- Lets a launch motor and its wheel swing aside by up to 7.5° when a cork passes.
- Datum: the pivot's axis on the top of a 2.5 mm deck; x toward the far end.
- Deck: pivot bush at x 0, bore 6.25 mm, 10 mm long downward. A 30.4 mm hole at x 28, its centre 2 mm off the axis toward the swing, lets the motor through. A curved slot at x 54 stops the swing through a rubber ring, 9 mm outside and 5.8 mm inside, 2.5 mm thick.
- A spring hooks on under the deck at x 54 and pulls sideways with about 11 N.
- Screws from below, one for the pivot and one for the spring's post: 2.9 x 8 mm tapping, with a 9 mm washer head.
- Motor at x 28, upright, can below: 24.4 mm across and 30.8 mm long, 6.4 mm bush 1.6 mm high, two M3 screws 17 mm apart across x.
- Wheel: a bell, 50 mm inside and open below from z 14; web at z 21, hub down to z 18.2. Its tread is centred at z 18.5, and the bush must end within 1 mm of that height.
- A cover's wall at x 65 to 67 leaves 3.25 mm above the deck.
- Blows up to 80 N at the tread. 60,000 a year.

The bush must end near z 18.5, so the motor's face goes to z 16 and the bush ends at 17.6. The motor therefore has to stand up inside the wheel. A turret does this: a cup with a 25.2 mm bore and 2 mm wall at its foot, closed by a 1.8 mm top that takes the two M3 screws. It ends at z 17.8, 0.4 mm under the wheel's hub.

The base is a 3 mm plate that slides on the deck. It is widest at the motor and tapers to both ends. Two 6 mm posts point down, one as the pivot and one, 12 mm long, for the rubber ring and the spring. At 54 mm the spring has nearly twice the lever of the tread at 28 mm, so 11 N gives 21 N on the cork. Both posts are cored for a screw with a washer head.

A toe, 6 mm wide, runs on to x 68 under the cover, which keeps that end down. The outline is symmetrical, so one ABS moulding serves both sides.

The part in build123d (millimetres):

```python
"""Motor carrier. Swings a launch motor about the origin, against the nip spring; its turret holds the motor up inside the wheel, and the wheel cover keeps its toe down."""

import math
from build123d import *

THIN = 2.0
DRAFT = 0.7
PILOT = 2.3
CLEAR = 3.3
MOTOR_HOLES = 17
MOTOR_BUSH = 6.4
NIP_X = 42
WEB = 1.8
MOTOR_FACE = 16
PIVOT_X = 14
POST_X = 68
POST_D = 6
POST_LONG = 12
CARRIER_THICK = 3
TOE_X = 82
TOE_WIDE = 6
LAUNCH_MOTOR_D = 24.4


def tan(angle):
    return math.tan(math.radians(angle))


def rod(d, start, end, draft=DRAFT):
    """A round post or core pin of diameter d at start, which narrows toward end; a negative draft widens it."""
    start, run = Vector(start), Vector(end) - Vector(start)
    plane = Plane(start, z_dir=run)
    return Solid.make_cone(d / 2, d / 2 - run.length * tan(draft), run.length, plane) if draft else Solid.make_cylinder(d / 2, run.length, plane)


def post(d, at, z0, z1, draft=DRAFT):
    return rod(d, (*at, z0), (*at, z1), draft)


def pilot(at, z0, z1, d=PILOT):
    """The cored hole for a tapping screw, which enters at z0."""
    return post(d, at, z0, z1, 0.5)


def motor_screws(at):
    return [(at[0], at[1] + s * MOTOR_HOLES / 2) for s in (1, -1)]


PIVOT_LONG = 10

motor, arm, toe, bore = (NIP_X - PIVOT_X, 0), (POST_X - PIVOT_X, 0), TOE_X - PIVOT_X, LAUNCH_MOTOR_D + 0.8
with BuildPart() as carrier:
    with BuildSketch():
        side = [(-5.5, 4), (motor[0], 22), (arm[0] + 4, 5.5), (toe - 7, TOE_WIDE / 2), (toe, TOE_WIDE / 2)]
        Polygon(*[(x, -y) for x, y in side], *reversed(side), align=None)
        fillet(vertices(), 2)
    extrude(amount=CARRIER_THICK)
    add([post(bore + 2 * THIN, motor, CARRIER_THICK, MOTOR_FACE + WEB), post(POST_D, (0, 0), 0, -PIVOT_LONG - 0.2, 0.5), post(POST_D, arm, 0, -POST_LONG, 0.5)])
    holes = [(MOTOR_BUSH + 0.1, motor), *((CLEAR, at) for at in motor_screws(motor))]
    add([post(bore, motor, 0, MOTOR_FACE), *(post(d, at, MOTOR_FACE, MOTOR_FACE + WEB, 0) for d, at in holes)], mode=Mode.SUBTRACT)
    add([pilot(at, -POST_LONG, CARRIER_THICK) for at in ((0, 0), arm)], mode=Mode.SUBTRACT)

result = carrier.part
```
